In this latch clamp a U-shaped bolt pulls on the lever through a swivelling pin, which is your part. The pin turns in a boss on the lever: bore 20 H7, 24 mm wide, centred on the clamp's middle plane.

Two parallel M12 legs, 52 mm apart and symmetric about that plane, pass squarely through the pin. Each leg has a hexagon nut on both sides of the pin, 19 mm across flats and about 22 mm across corners. The nuts must seat flat and still turn under a spanner during adjustment.

Closed, each leg pulls with 16.65 kN through its nut. The pin must swivel freely by hand as the lever swings, with an occasional drop of oil. Expect damp and oil mist, and plan for 20,000 a year.

A round bar with two cross holes does this job, so it is turned from 42CrMo4, then spot-faced and drilled, tempered and zinc plated.

The diameter is 19.88 mm, for 0.12 mm of play in the bore before plating. If the boss bears evenly, the moment at its middle is 16,650 × (26 − 6) = 333 N m. Over 771 mm³ that is about 430 MPa, roughly half the yield of this steel at 30 HRC.

Nuts can't seat on a round bar, so each hole has a flat on both sides, 7.5 mm from the axis. The spot-faces are 22.5 mm across, which lets the nuts' corners turn. They begin 14.75 mm from the middle, outside the boss, so the bearing length stays fully round.

The holes are 12.5 mm, clearance for M12. At 77 mm long, the pin keeps about 6 mm of steel beyond each hole. Chamfered ends ease it into the boss.

CAD program (FreeCAD, mm):

```python
"""Cross pin. The axis is y; the legs pass along z."""

import FreeCAD as App
import Part
from FreeCAD import Vector

BOSS_BORE = 20
PIN_PLAY = 0.12
CROSS_L, CROSS_D, CROSS_EDGE, CROSS_HOLE = 77, BOSS_BORE - PIN_PLAY, 1, 12.5
SEAT, SEAT_D = 7.5, 22.5  # spot-faced nut seats, their floors this far from the pin's axis
LEG_SPAN = 52

pin = Part.makeCylinder(CROSS_D / 2, CROSS_L, Vector(0, -CROSS_L / 2, 0), Vector(0, 1, 0))
pin = pin.makeChamfer(CROSS_EDGE, [e for e in pin.Edges if isinstance(e.Curve, Part.Circle)])

for y in (-LEG_SPAN / 2, LEG_SPAN / 2):
    for side in (1, -1):
        pin = pin.cut(Part.makeCylinder(SEAT_D / 2, CROSS_D, Vector(0, y, side * SEAT), Vector(0, 0, side)))
    pin = pin.cut(Part.makeCylinder(CROSS_HOLE / 2, CROSS_D, Vector(0, y, -CROSS_D / 2)))

result = pin.removeSplitter()
Part.show(result)
```
